- Two brake resistors on a walking machine's back frame take 440 W for up to 5 s, and about 10 W on average. This part carries them and spreads their heat.
- Datum: centre of the mounting pattern. The frame has M3 threads at ±104 mm across and ±24 mm up; 5 mm spacers hold the part off it.
- Resistors: 50 mm long, upright, centred 34 mm either side. Each has two M3 holes, at (-11, -20) and (11, 20) mm from its own centre.
- A thermostat that opens at 85 °C sits in the middle, on M3 screws 24 mm apart, one above the other.
- Room: 236 mm between two posts, 90 mm in height.
- Still indoor air. One a year.

Five seconds at 440 W is 2.2 kJ, too fast for air to carry off, so the metal has to store it. A plate of 220 by 64 by 2.66 mm weighs about 100 g and holds 90 J/K: one burst warms it by about 25 K. 

Both faces lose about 0.028 m² × 10 W/m²K = 0.28 W/K to still air, so the 10 W average holds the plate about 36 K above the room, near 58 °C. A burst then ends near 83 °C, just under the thermostat's 85 °C, without counting the resistors' own mass. Fins would widen that margin; I leave them out, as the resistors' own metal adds to it already.

A flat plate is then enough. It is cut from 5052 on the laser with all ten 3.4 mm holes, deburred, and anodised black so that it radiates better. The 220 mm length reaches the outer screws and leaves 8 mm to each post. The thermostat sits between the resistors, where their heat meets.

The model, in build123d:

```python
"""Heat sink."""

from functools import cache
from build123d import *

CLEAR = {3: 3.4, 4: 4.5, 5: 5.5, 6: 6.6, 10: 11}  # clearance holes
RESISTOR_Y = (-34, 34)
RESISTOR_SCREWS = [(-11, -20), (11, 20)]
SINK_W = 220
SINK_H = 64
SINK_T = 2.66
SINK_SCREWS = [(y, z) for y in (-104, 104) for z in (-24, 24)]
CUT_OUT_SCREWS = [(0, -12), (0, 12)]


def through(d, points):
    with Locations(*points):
        Hole(d / 2)


RESISTOR_FEET = [(y + a, z) for y in RESISTOR_Y for a, z in RESISTOR_SCREWS]


@cache
def make_heat_sink():
    """Carries the two brake resistors and their cut-out, on thermal paste, with air on both faces."""
    with BuildPart() as part:
        with BuildSketch():
            RectangleRounded(SINK_W, SINK_H, 5)
        extrude(amount=-SINK_T)
        through(CLEAR[3], SINK_SCREWS + RESISTOR_FEET + CUT_OUT_SCREWS)
    return part.part


result = make_heat_sink()
```
